- Multiplies a short push into a long travel inside a vacuum valve.
- Datum: fixed pivot at (0, 0), x toward the tip.
- Push rod joint at (58, 22) mm; output link joint at (356, 0) mm.
- All three joints: 12 mm pins in forks with slots 13.8 mm wide, a 0.5 mm thrust washer on each side, and a dry bush 12 × 14 × 12 mm pressed into the lever.
- Push rod force: up to 8.5 kN either way if the output jams. Output link: up to 4 kN along the lever when the valve is locked.
- Swing: 78 degrees. The fork at the pivot is open to 28 mm from its pin, the push rod's to 39 mm and the output link's to 40 mm.
- Vacuum, 150 °C bake, no lubricant.
- 60 needed a year.

All three joints lie in one plane and take an eye 12 mm wide, so the lever can be a flat piece of 12 mm plate. I laser cut it from 304L and leave the rolled faces as they are, since the forks have play for them. The bush holes are drilled and reamed, because a cut edge is no press fit.

The outline is three hubs joined by straight tangents, so it is deepest at the push rod, where the bending peaks. If the output jams, the tip carries 8.5 × 62 / 356 = 1.48 kN. Over the 298 mm to the push rod that is 441 N·m. The section there is 54.7 deep less the 14 mm hole, with 4,600 mm³: about 96 MPa, well inside what 304L bears.

Hub radii of 15, 18 and 13 mm leave 8, 11 and 6 mm of metal round the bushes, the most where the force enters.

The model, in OpenSCAD:

```openscad
// Lever.

$fn = 96;

BUSH_OD = 14;
EYE_T = 12;
LEVER_L = 356;
CRANK = [58, 22];
LEVER_R = [15, 18, 13];
LEVER_EYES = [[0, 0], CRANK, [LEVER_L, 0]];

eps = 0.01;

module lever() {
    difference() {
        linear_extrude(height = EYE_T, center = true)
            hull()
                for (i = [0 : len(LEVER_EYES) - 1])
                    translate(LEVER_EYES[i])
                        circle(r = LEVER_R[i]);

        for (eye = LEVER_EYES)
            translate(eye)
                cylinder(d = BUSH_OD, h = EYE_T + 2 * eps, center = true);
    }
}

lever();
```
